When a user purges air from the pump, the liquid goes back into the bottle through this tube.

Positions are from the pump's vertical axis and, downward, from the underside of its PTFE block, which rests on the bottle's rim.

- Socket in the block: 10 mm off the axis, 3.8 mm across, 8 mm deep, fed by a 3 mm passage.
- Inlet valve, on the axis: a hexagon with corners at 7.5 mm radius, down to 6.5 mm, then a cone that ends at 9 mm.
- Filling tube, on the axis below that: 9 mm across.
- Some bottles are reached through an adapter. From 25 mm down, both tubes together must pass an 18 mm mouth centred on the axis.
- The bottle's air vent opens in the block's underside, so the liquid should be let out well below it.

Purging pressure is 0.5 bar at most. Liquids: water, ethanol, acetone, hydrochloric acid. The tube is steamed at 121 °C. Yearly number: 8,000.

The socket lies 10 mm off the axis, but an 18 mm mouth allows only 9 mm to the tube's outer face. So the tube has to step inward, and it can do so only below the valve's hexagon.

It is FEP tube, 4 mm outside and 3 mm inside, bent hot. FEP resists the liquids and the steam. The bore matches the block's passage, and the outside is 0.2 mm over the socket, so it seals as a push fit. The pressure pushes it out with only 11.3 mm² × 0.05 N/mm² = 0.6 N.

The top runs straight for 13 mm, 8 mm of it in the socket, and the tube passes the hexagon's corners with 0.4 mm to spare. Two 15° bends then bring it in by 3.1 mm, to 6.9 mm off the axis. There it clears the filling tube by 0.4 mm, and its outer face is at 8.9 mm. The bend radius is 12 mm, three diameters, so the wall does not kink.

It ends 64 mm below the block, which keeps splashes away from the vent.

The model, in CadQuery:

```python
"""Return tube. Its origin lies at its top end. Under the filling valve it is set in beside the filling tube."""

from math import cos, radians, sin, tan
import cadquery as cq

SIDE_X = 10
RETURN_TUBE_D = 4
RETURN_TUBE_BORE = 3
RETURN_L, RETURN_STRAIGHT, RETURN_X, RETURN_BEND, RETURN_ANGLE = 72, 15, 6.9, 12, 15  # set in, to pass an 18 mm mouth

step = RETURN_X - SIDE_X
angle = radians(RETURN_ANGLE)
low_z = step / tan(angle) - RETURN_STRAIGHT
trim = RETURN_BEND * tan(angle / 2)  # from each corner to the ends of its bend
dx, dz = trim * sin(angle), trim * cos(angle)

path = (
    cq.Workplane("XZ")
    .moveTo(0, 0)
    .lineTo(0, -RETURN_STRAIGHT + trim)
    .tangentArcPoint((-dx, -RETURN_STRAIGHT - dz), relative=False)
    .lineTo(step + dx, low_z + dz)
    .tangentArcPoint((step, low_z - trim), relative=False)
    .lineTo(step, -RETURN_L)
)

back = (
    cq.Workplane("XY")
    .circle(RETURN_TUBE_D / 2)
    .circle(RETURN_TUBE_BORE / 2)
    .sweep(path)
)

result = back
```
